- Presses a fixed granulator knife onto its beam, beside a rotor that cuts plastic mouldings.
- Datum: the rotor's axis. Distances run outward from it, heights toward the hopper.
- Knife: 300 long, edge at 130 mm, back at 205. Its top face is 8 mm high at mid-length and falls 2 degrees to the right, seen from the rotor.
- Beam: three M16 threads, square to the knife's face, at 130 + 30 = 160 mm and at 0 and ±95 along the knife. A lip rises behind the knife at 210 mm.
- Rotor knives sweep a circle of 130 mm radius.
- The hopper comes down to a height of 40 mm; nothing may stand above that. The end walls are 302 apart.
- Each screw is tightened to 220 N·m. Cutting loads the knife's edge with 4.5 kN, square to its face: of the machine's two fixed knives, one is pressed onto its beam and the other lifted toward its bar.
- Scrap falls past the bar. Knives are changed for regrinding.
- 300 a year.

I let the pull of the screws alone hold the knife against 4.5 kN. Each screw pulls 220 / (0.2 x 0.016) = 69 kN, so three give 206 kN. The knife that is lifted would tip about its back, 75 mm behind the edge and 45 behind the screws: 4.5 x 75 = 338 N·m against 206 x 45 = 9,270 N·m. Against sliding, at a friction of 0.15, one face alone holds 31 kN.

The heads press on the bar with 69,000 / 212 mm² = 325 N/mm², so I use C45, which is harder than mild steel. The bar is milled from a block. Its underside and holes are cut at the knife's 2 degrees, so that it lies flat and the screws pull straight.

Counterbores of 26 mm leave 11 mm under the heads and sink them below the top, which is 39.5 high and so clears the hopper by 0.5. The front face starts about 7 mm behind the knife's edge, clear of the rotor, and leans back 11 degrees. The back stops 1 mm short of the lip, so the bar bears on the knife and nowhere else. At 300 long it has 1 mm at each end wall.

CAD program (build123d, mm):

```python
"""Clamp bar."""

from math import sqrt
from build123d import *

RIGHT = (1, 0, 0)
CUT = Mode.SUBTRACT
CLEAR = {4: 4.5, 5: 5.5, 6: 6.6, 8: 9, 10: 11, 12: 13.5, 16: 17.5}  # ISO 273 clearance holes
SINK = {8: 15, 16: 26}  # DIN 974 counterbores


def raised(places, by):
    return [place * Pos(0, 0, by) for place in places]


def outline(points):
    """A sketch through corners (u, v) or (u, v, radius)."""
    with BuildSketch(mode=Mode.PRIVATE) as sketch:
        Polygon(*[p[:2] for p in points], align=None)
        for u, v, radius in (p for p in points if len(p) == 3):
            fillet(sketch.vertices().sort_by_distance((u, v, 0))[0], radius)
    return sketch.sketch


def extrude_x(sketch, x0, x1, mode=Mode.ADD):
    """A sketch in (y, z), from x0 to x1."""
    extrude(Plane.YZ.offset(x0) * sketch, x1 - x0, dir=RIGHT, mode=mode)


def block(x0, x1, y0, y1, z0, z1, mode=Mode.ADD):
    with Locations(((x0 + x1) / 2, (y0 + y1) / 2, (z0 + z1) / 2)):
        Box(abs(x1 - x0), abs(y1 - y0), abs(z1 - z0), mode=mode)


def drill(places, d, depth, pointed=False):
    with Locations(*places):
        Cylinder(d / 2, depth, align=(Align.CENTER, Align.CENTER, Align.MAX), mode=CUT)
        if pointed:
            with Locations((0, 0, -depth)):
                Cone(0, d / 2, 0.3 * d, align=(Align.CENTER, Align.CENTER, Align.MAX), mode=CUT)


CUT_R, KNIFE_GAP, SHEAR = 130, 0.17, 2  # the fixed knives slant, so that each cut runs along the edge; the gap is 0.1 wider at their ends
KNIFE_LENGTH = 300
KNIFE_THICK = 16
CLAMP_SCREW_X = (-95, 0, 95)
FIXED_SLOT = 30  # from the knife's edge to the screws; so near the edge, their key passes the open hopper
CHAMBER, END_WALL = 151, 28  # half width between the end walls, and their thickness
OUTSIDE = CHAMBER + END_WALL
HOUSING_V = 225
SPLIT_W = 40
BEAM_LIP = 15
SEAT_PLAY = 0.5  # the bar's top stays so far below the hopper
FIXED_EDGE_V = sqrt((CUT_R + KNIFE_GAP) ** 2 - (KNIFE_THICK / 2) ** 2)
CLAMP_SLOPE = [(136, 2), (143, SPLIT_W - SEAT_PLAY)]
KNIFE_SEAT = Rot(0, SHEAR, 0)
CLAMP_HOLES = [KNIFE_SEAT * Pos(x, FIXED_EDGE_V + FIXED_SLOT, 19) for x in CLAMP_SCREW_X]

back = HOUSING_V - BEAM_LIP - 1
with BuildPart() as part:
    extrude_x(outline([*CLAMP_SLOPE[::-1], *[(back, w) for _, w in CLAMP_SLOPE]]), -KNIFE_LENGTH / 2, KNIFE_LENGTH / 2)
    with Locations(KNIFE_SEAT):
        block(-OUTSIDE, OUTSIDE, 0, HOUSING_V, -KNIFE_THICK, KNIFE_THICK / 2, CUT)
    drill(CLAMP_HOLES, CLEAR[16], SPLIT_W)
    drill(raised(CLAMP_HOLES, SPLIT_W), SINK[16], SPLIT_W)

result = part.part
```
